A robot's turntable is driven by an upright torque tube. The heights of bearing, reducer and tube add up differently in each robot, and this part fills what is left between tube and turntable.

- The gap is between 0.5 and 1.5 mm, measured at assembly.
- Below is the tube's head: a flat ring, 82 mm outside and 52 mm inside, with eight M8 threads on a 68 mm circle, the first at 22.5°.
- Above is the flat floor of an 84 mm recess in the turntable. The eight screws come down through it.
- Cables pass through the middle.
- The joint carries 420 N m at its peak, by friction.
- The faces are parallel within 0.02 mm, and the part must not spoil that.
- 400 robots a year.

Rolled sheet is already flat and even in thickness, so the shim is cut from it by laser, deburred and zinc plated. It is drawn 1 mm thick. The same outline cut from sheets between 0.5 and 1.5 mm gives the fitter a set to pick from.

It covers the whole face of the tube's head, 82 mm outside and 52 mm inside, so the screws press on a full ring and the cable way stays open. In the 84 mm recess it has 1 mm to spare all round.

Eight 9 mm holes pass the M8 screws. They leave 2.5 mm of metal outside and 3.5 mm inside. The screws clamp through the shim, so at the peak it is held by friction and its narrow edges carry no shear.

The model, in CadQuery:

```python
"""Tube shim."""

import cadquery as cq

CLEAR = {3: 3.4, 4: 4.5, 5: 5.5, 6: 6.6, 8: 9, 10: 11, 16: 18}

TUBE_SHIM = 1  # picked from 0.5 to 1.5 to suit the tube, whose flanges are faced parallel within 0.02 after welding
TUBE_HEAD_D, TUBE_HEAD_BORE = 82, 52  # floats in the turntable, and is bolted where it stands
TUBE_HEAD_TAPS_PCD = 68

shim = (
    cq.Workplane("XY")
    .circle(TUBE_HEAD_D / 2)
    .circle(TUBE_HEAD_BORE / 2)
    .extrude(TUBE_SHIM)
    .faces(">Z")
    .workplane(origin=(0, 0, TUBE_SHIM))
    .polarArray(TUBE_HEAD_TAPS_PCD / 2, 22.5, 360, 8)
    .hole(CLEAR[8])
)

result = shim
```
